The electrics bay of an outdoor carrier has a hatch in its rear wall, for reaching the fuses. Its cover also carries the bay's cooling fan. Datum: the hatch's centre; mm.

- The hatch is 124 wide and 126 high. A foam gasket is squeezed to 2 mm between wall and cover.
- Six M6 threaded inserts lie at ±80 across and at -60, 0 and 60 up.
- The fan is 120 x 120 x 38, with a 116 bore, a 54 hub and four M4 screws on a 105 square. It hangs inside, through the hatch, and draws in 60 m³/h.
- A louvred filter guard, 140 x 130, sits outside on the same four screws. Its soft mat, 116 across, must not be drawn into the fan.
- Neighbouring fittings start 92 to either side.
- Rain and dust.
- 30 a year.

One plate can close the hatch, hold the fan and back the filter, so I make it of flat 3 mm S235 and laser-cut every opening. It has to stay stiff enough to press the soft gasket along the top and bottom edges, where the screws are 160 mm apart.

It is 180 x 152, which covers the six inserts and keeps 2 mm from the neighbouring fittings.

The fan's opening is 116 across, but not left empty. A disc of 54 covers the motor's hub, where no air passes, and six spokes 5 mm wide join it to the plate. They stop the mat from being sucked into the blades. About 7,300 mm² stays open, so 60 m³/h flows through at 2.3 m/s.

Fan and guard share four 4.5 mm holes, and the cover's own screws have 6.6 mm holes. Edges are tumbled, because the cover is handled at each service, and it is then powder-coated.

The part in build123d (millimetres):

```python
"""Service cover. x runs across and y up from the hatch's centre; z runs outward from the face on the gasket."""

from build123d import *

SHEET = 3  # thickness of the flat plate
CLEAR = {3: 3.4, 4: 4.5, 5: 5.5, 6: 6.6, 8: 9, 10: 11, 12: 13.5}  # clearance holes, ISO 273 medium
COVER_SIZE = (180, 152)
COVER_SCREWS = [(y, z) for y in (-80, 80) for z in (-60, 0, 60)]  # across and up; y and z are the carrier's axes here, the plate's x and y
FAN_SIZE = 120
FAN_BORE = 116
FAN_HUB = 54
FAN_SCREWS = 105
SIDES = (-1, 1)


def circles(places, d):
    with BuildSketch() as holes:
        with Locations(*places):
            Circle(d / 2)
    return holes.sketch


def square(side, at=(0, 0)):
    return [(at[0] + a * side / 2, at[1] + b * side / 2) for a in SIDES for b in SIDES]


with BuildPart() as cover:
    with BuildSketch():
        RectangleRounded(*COVER_SIZE, 8)
        Circle(FAN_BORE / 2, mode=Mode.SUBTRACT)
        Circle(FAN_HUB / 2)
        with PolarLocations(0, 3, angular_range=180):
            Rectangle(FAN_SIZE, 5)
        add([circles(COVER_SCREWS, CLEAR[6]), circles(square(FAN_SCREWS), CLEAR[4])], mode=Mode.SUBTRACT)
    extrude(amount=SHEET)

result = cover.part
```
